A square slide, drawn out of a fixed sleeve by hand, carries a rail guide. Pads on its four sides, at the inner end, take the rubbing. Lengths are from the slide's inner end.

- Slide: 50 mm square with 5 mm corner radii, powder coated. Sleeve: 52 mm square inside.
- Total play with the pads: no more than 0.6 mm, but the slide must still run by hand.
- Drawn out, 80 mm stay in the sleeve and take a tilt of 239 N m.
- A 10 mm locking pin enters one upright side, 41 mm along.
- The lower side has an 11 mm wide slot that begins 58 mm along. A fixed stop screw must strike the slot's end and not the pad.
- Wet and gritty. 960 a year; one shape for all sides.

The gap decides the thickness: (52 - 50 - 0.4) / 2 = 0.8 mm, which leaves 0.4 mm of play. At that thickness I want a metal that can be welded on and left bare, so 304 sheet. It doesn't rust, and the fit doesn't depend on a coat of paint.

One thickness would suit only tubes that are true to size. Ordinary welded tube may be 0.5 mm over or under, so the slide alone can turn the 0.4 mm of play into a jam or into 0.9 mm, 0.3 mm too much. So the pad comes in three thicknesses. Before pads are cut, measure how much wider the sleeve is inside than the slide is outside, both upright and across: 0.8 mm sheet serves from 1.8 to 2.2 mm, 0.6 mm sheet from 1.4 to 1.8 mm and 1 mm sheet from 2.2 to 2.6 mm. Each leaves 0.2 to 0.6 mm of play. If the two ways differ, each pair of opposite sides gets its own sheet. The sleeve's size and wall vary too: a slide and a sleeve that measure outside 1.4 to 2.6 mm don't go together, and one of the tubes must be exchanged before it is welded. The program has all three sheets and is set to 0.8 mm, for tubes that are true to size.

A coat of 0.1 mm on two opposite faces would take up the whole of the least play, 0.2 mm. So the pads are taped over when the slide is powder coated. Of the sleeve's designer I ask for a tube whose weld seam is scraped flush inside, for plugs in its ends and holes when it is powder coated, and for grease on the bare steel inside, renewed at each service, so that it doesn't rust.

The pad is 80 mm long, the whole length that stays in the sleeve, and 38 mm wide, just inside the slide's 40 mm flat. The tilt presses about 4.5 kN on each half of that length, a mean pressure under 5 MPa.

A 14 mm hole gives the locking pin 2 mm all round. A 12 mm wide notch starts 55.5 mm along, 2.5 mm short of the slot's end, so the screw meets the tube first. Every pad has both openings, so one shape fits any side. Laser cutting and tumbling finish it.

The part in CadQuery (millimetres):

```python
"""Wear pad. x runs along the slide, whose inner end lies at x = 1. The locking pin passes its hole. Its notch stands back from the tube's slot, so that the stop screw strikes the tube."""

import cadquery as cq

SLIDE_START = 1
PAD_SHEETS = {"narrow": 0.6, "true": 0.8, "wide": 1}  # for sleeves 1.4 to 1.8, 1.8 to 2.2 and 2.2 to 2.6 wider inside than the slide is outside
TUBE_GAP = "true"  # as measured before pads are cut
WEAR_PAD, WEAR_PAD_HOLE_D, WEAR_PAD_RELIEF = (80, 38, PAD_SHEETS[TUBE_GAP]), 14, 2  # four on the inner end leave 0.2 to 0.6 of play in the sleeve
LOCK_X = 314
SLIDE_STOP_X = 335
SLIDE_SLOT_W = 11
PIVOT_X = 455
ROLLER_Z = (-35, 26)
ROLLER_FLANGE = (86, 9)
GAUGE = 1435
FLANGE_PLAY = 15
SLIDE_TRAVEL = (GAUGE - FLANGE_PLAY) / 2 + ROLLER_Z[1] - ROLLER_FLANGE[1] - PIVOT_X
SLIDE_OUT_HOLE = LOCK_X - SLIDE_TRAVEL
SLIDE_SLOT = (SLIDE_STOP_X - SLIDE_TRAVEL + (SLIDE_SLOT_W - 8) / 2, SLIDE_STOP_X + 2)

length, width, thick = WEAR_PAD
result = (
    cq.Workplane("XY")
    .moveTo(SLIDE_START + length / 2, 0)
    .rect(length, width)
    .extrude(thick)
    .edges("|Z")
    .fillet(3)
    .moveTo(SLIDE_OUT_HOLE, 0)
    .circle(WEAR_PAD_HOLE_D / 2)
    .moveTo(SLIDE_SLOT[0] - WEAR_PAD_RELIEF + length / 2, 0)
    .slot2D(length + SLIDE_SLOT_W + 1, SLIDE_SLOT_W + 1)
    .cutBlind(thick)
)
```
